- Encloses the rear ends of two guide rods that shoot back and forth behind a leg drive, so that no hand or cable gets between them.
- Datum: the flat rear face of a 1.5 mm sheet guard, from which this part stands back. An opening is cut there to suit.
- Moving inside: a plate 54 x 24 x 6 mm that ties the rods. Its rear face comes back to 87 mm from the datum, with screw heads 4.4 mm behind it. It travels 110 mm forward. Rubber buffers may let it overrun by a few millimetres.
- A home switch, M12 x 1 and 45 mm long, points at the plate's long edge with 2 mm of gap, 84 mm from the datum.
- A frame rail passes 37 mm to one side of the middle.
- The rear end must be closed, yet open for service.
- Yearly need: 300.

The moving plate is oblong, so box tube follows it with little waste: 60 x 40 with a 1.5 mm wall, 57 x 37 inside. That leaves 1.5 mm at each end of the plate and 7 mm to the frame rail outside. A sawn length of S235 tube needs no folding and welds straight onto the sheet guard.

The tube sits 4 mm off the plate's middle, toward the switch. The plate then has 2.5 mm on its far side and 10.5 mm on the switch's side, where the switch reaches 8.5 mm in. The switch lies crosswise in a 12.5 mm hole and sees the plate's edge pass, so an overrun cannot strike it.

At 105 mm long, the tube ends 18 mm behind the plate. That takes the screw heads, the buffers' give and a stock push-in cap, which can be pulled out for service.

The part in CadQuery (millimetres):

```python
"""Rod guard.

It lies along x, with the datum at x = -96 and its rear end at x = -201. The switch comes in from +z.
"""

import cadquery as cq

CASE_TUBE = (60, 40, 1.5, 3)  # round the knee rods; it passes inside the lift frame's rail
STROKE = 110
SCREW_TAIL = -85
GUIDE_X = 19
GUIDE_END = -56
BUFFER_SEAT = 4
ROD_D = 16
BUFFER = 15
ROD_END = GUIDE_END + BUFFER_SEAT - BUFFER - STROKE
STOP_PLATE = (2 * GUIDE_X + ROD_D, 24, 6)
HOME_HOLE = 12.5
HOME_S = ROD_END - STOP_PLATE[2] / 2
CASE_S = (SCREW_TAIL - 11, ROD_END - STOP_PLATE[2] - 18)  # the sheet guard's rear face and this tube's rear end, with room for the buffers to give


def tube(size, start, end):
    """A length of box tube along x."""
    wide, high, wall, r = size
    plane = cq.Workplane("YZ", origin=(start, 0, 0))
    outside = plane.rect(wide, high).extrude(end - start).edges("|X").fillet(r)
    bore = (
        plane.rect(wide - 2 * wall, high - 2 * wall)
        .extrude(end - start)
        .edges("|X")
        .fillet(r - wall)
    )
    return outside.cut(bore)


home_hole = (
    cq.Workplane("XY", origin=(HOME_S, 0, CASE_TUBE[1] / 2))
    .circle(HOME_HOLE / 2)
    .extrude(-CASE_TUBE[2])
)
guard = tube(CASE_TUBE, *CASE_S[::-1]).cut(home_hole)

result = guard
```
